In a robot's counterbalance this rod links the piston to an eye on the arm, always in tension, with up to 50 kN. Measured from the cylinder's pivot, the eye's centre moves between 553 and 805 mm, the barrel's room runs from 41 to 371 mm, the piston is 44 mm long and held by an M20 screw that reaches 21.5 mm into the rod, and the bought eye has its shoulder 73 mm from its centre and an M20 stud 30 mm long. It slides through a 35 mm seal and guide at the front, in dusty air, and 300 a year are wanted.

The seal wants a hard, smooth surface, and I can buy that by the metre. So I saw hardened and ground 35 mm shaft to length and have it hard chromed against dust and rust.

Length is set by the piston's room. With 390 mm, the piston's rear comes to 553 − 73 − 390 − 44 = 46 mm, 5 mm off the barrel's floor. With the eye furthest out its front is at 342 mm, 29 mm short of the other end.

Each end has an M20 thread, 34 mm deep, which takes the eye's 30 mm stud and the piston's screw. Round the thread 648 mm² of steel are left, so 50 kN makes 77 MPa. As the rod is only ever pulled, buckling doesn't count.

Both ends taper by 2.3 mm over 4 mm, about 30°, so that the seal's lip slides on unharmed from either side.

The model, in CadQuery:

```python
"""Piston rod. The origin is the middle of its piston end, not the cylinder's pivot, and z runs toward the eye."""

import cadquery as cq

ROD_D = 35
ROD_LENGTH = 390
SEAL_LEAD = (2.3, 4)  # 30 degrees, ISO 5597

# M20 tapped hole in each end
TAP_D = 20
PITCH = 2.5
TAP_DEPTH = 34
CORE_D = TAP_D - PITCH
CORE_DEPTH = TAP_DEPTH + 2 * PITCH

# The ground bar with a lead-in at each end
drop, run = SEAL_LEAD
piston_rod = (
    cq.Workplane("XZ")
    .polyline([
        (0, 0),
        (ROD_D / 2 - drop, 0),
        (ROD_D / 2, run),
        (ROD_D / 2, ROD_LENGTH - run),
        (ROD_D / 2 - drop, ROD_LENGTH),
        (0, ROD_LENGTH),
    ])
    .close()
    .revolve(360, (0, 0), (0, 1))
)

for end in ("<Z", ">Z"):
    piston_rod = piston_rod.faces(end).workplane().hole(CORE_D, CORE_DEPTH)
    piston_rod = piston_rod.faces(end).workplane().hole(TAP_D, TAP_DEPTH)

result = piston_rod
```
